A vacuum pump is shipped with its exhaust port open at the top. This plug keeps dirt out until the fitter pulls it off by hand and screws in the exhaust pipe.
- If someone starts the pump with the plug still in, gas must be able to leak past and push it out. The oil box is designed for 0.5 bar gauge.
- The port's mouth is a smooth bore, 27 mm across and 2.8 mm deep. Below it a G3/4 thread begins, with a core of 24.6 mm, which must not be damaged.
- A round pad, 36 mm across, surrounds the mouth and stands about 0.5 mm above the box's top.
- Quantity: 3,000 a year, each used once.

The plug must hold in transit yet never seal. Its stem is about 0.4 mm smaller in radius than the mouth, and three ribs on it reach a circle of 27.3 mm. The ribs grip the 27 mm bore, and gas passes between them. It leaves under the corners of the 34 mm square head, which overhang the round pad.

If the pump is started, each 0.1 bar pushes on the plug with 573 mm² × 0.01 MPa = 5.7 N. The force at which it lets go is still to be tested.

LDPE is soft enough for the ribs to give as they enter, and it does not scratch the port. The ribs start with a 1 mm taper, to find the bore. The stem is 2.6 mm long and stops 0.2 mm short of the thread.

It is injection moulded as a hollow shell with walls of about 1.2 mm, since it carries no load and is thrown away. The head is 9.5 mm high, enough to pull by.

The part in FreeCAD (millimetres):

```python
"""Outlet plug. A soft transit plug, pushed in on three ribs. Gas passes between them, and blows it out if the pump is started."""

import math

import FreeCAD as App
import Part
from FreeCAD import Vector

PLUG_HEAD = 34
PLUG_H = 9.5
OUTLET_BORE = 27
CAP_STEM = 2.6
CAP_WALL = 1.2
CAP_GRIP = 0.15


def rounded_square(size, radius, z):
    h = size / 2
    c = h - radius
    up = Vector(0, 0, 1)
    return Part.Wire([
        Part.makeCircle(radius, Vector(c, c, z), up, 0, 90),
        Part.makeLine(Vector(c, h, z), Vector(-c, h, z)),
        Part.makeCircle(radius, Vector(-c, c, z), up, 90, 180),
        Part.makeLine(Vector(-h, c, z), Vector(-h, -c, z)),
        Part.makeCircle(radius, Vector(-c, -c, z), up, 180, 270),
        Part.makeLine(Vector(-c, -h, z), Vector(c, -h, z)),
        Part.makeCircle(radius, Vector(c, -c, z), up, 270, 360),
        Part.makeLine(Vector(h, -c, z), Vector(h, c, z)),
    ])


def tapered_block(size, radius, z, height, taper):
    inset = height * math.tan(math.radians(taper))
    bottom = rounded_square(size, radius, z)
    top = rounded_square(size - 2 * inset, radius - inset, z + height)
    return Part.makeLoft([bottom, top], True, True)


def plug_head():
    base = Part.Face(rounded_square(PLUG_HEAD, 4.5, 0)).extrude(Vector(0, 0, 1.2))
    head = base.fuse(tapered_block(PLUG_HEAD, 4.5, 1.2, PLUG_H - 1.2, 18)).removeSplitter()
    top_edges = [e for e in head.Edges if e.CenterOfMass.z > PLUG_H - 0.01]
    return head.makeFillet(1, top_edges)


stem = OUTLET_BORE / 2 - 0.4
hollow = tapered_block(PLUG_HEAD - 2 * CAP_WALL, 3.3, 0, PLUG_H - CAP_WALL, 16)
plug = plug_head().cut(hollow)

stem_base = Vector(0, 0, -CAP_STEM)
parts = [Part.makeCone(stem, stem + 0.15, CAP_STEM + PLUG_H - 1, stem_base)]
rib_base = Vector(OUTLET_BORE / 2 + CAP_GRIP - 0.8, 0, -CAP_STEM)
rib = Part.makeCone(0.3, 0.8, 1, rib_base).fuse(
    Part.makeCylinder(0.8, CAP_STEM + PLUG_H - 2, rib_base + Vector(0, 0, 1))
)
for angle in (0, 120, 240):
    parts.append(rib.rotated(Vector(0, 0, 0), Vector(0, 0, 1), angle))
plug = plug.multiFuse(parts).removeSplitter()

bore = Part.makeCone(stem - CAP_WALL + 0.1, stem - CAP_WALL - 0.1, CAP_STEM + PLUG_H - CAP_WALL, stem_base)
result = plug.cut(bore).removeSplitter()
Part.show(result)
```
